This strip is the surface that a wall printer's wheels run on. It lies on a rail 30 mm wide and 1,000 long, and the next strip butts against it. In the rail is a bar with M4 threads on the centre line at 20 from the end and every 120 after that, up to 980.

The wheels are 80 mm across, with rubber or polyurethane treads, and carry up to 200 N each. On one rail they must also be guided sideways without play: their tread has a groove 5 deep, with a floor 27.7 wide and flanks that lean outward by 30° from the wheel's plane. On the other rail they are plain and 40 wide. The same strip serves both. Nothing may stand above the running surface. Dust and grit get under the wheels. Make 1,200 a year.

To guide without play, the strip has to fit the groove on its floor and both flanks: a crown 27.7 mm wide, and edges bevelled at the same 30° over the top 2 mm. Below the bevel the edges stand straight at 30 mm, flush with the rail.

Milling two bevels along 1,200 strips a year would be slow. An extruded section brings them for the price of one small die, and leaves sawing to 1,000 mm and drilling.

Nine countersunk M4 holes follow the bar's threads. The countersink is 2.2 mm deep, so a thickness of 5 leaves 2.8 mm under the head, and the wheels roll over flush screws. Bare 6063 would score under grit, so the strip is hard anodised, 30 µm thick.

The model, in CadQuery:

```python
"""Running strip."""

import math
import cadquery as cq

CLEAR = {3: 3.4, 4: 4.5, 5: 5.5, 6: 6.6, 8: 9}
SINK = {3: 6.72, 4: 8.96, 5: 11.2, 6: 13.44, 8: 17.92}  # ISO 10642 heads
CELL = 30
SECTION = 1000
STRIP_T, STRIP_PITCH, STRIP_END = 5, 120, 20
STRIP_BEVEL, FLANK = 2, math.tan(math.radians(30))  # the strips' edges and the grooved treads' flanks lean by 30 degrees
STRIP_CROWN = CELL - 2 * STRIP_BEVEL * FLANK
STRIP_HOLES = range(STRIP_END, SECTION, STRIP_PITCH)


def strip_section():
    half = [(CELL / 2, 0), (CELL / 2, STRIP_T - STRIP_BEVEL), (STRIP_CROWN / 2, STRIP_T)]
    return half + [(-y, z) for y, z in half[::-1]]


result = (
    cq.Workplane("YZ")
    .polyline(strip_section())
    .close()
    .extrude(SECTION)
    .faces(">Z")
    .workplane(origin=(0, 0, STRIP_T))
    .pushPoints([(x, 0) for x in STRIP_HOLES])
    .cskHole(CLEAR[4], SINK[4], 90)
)
```
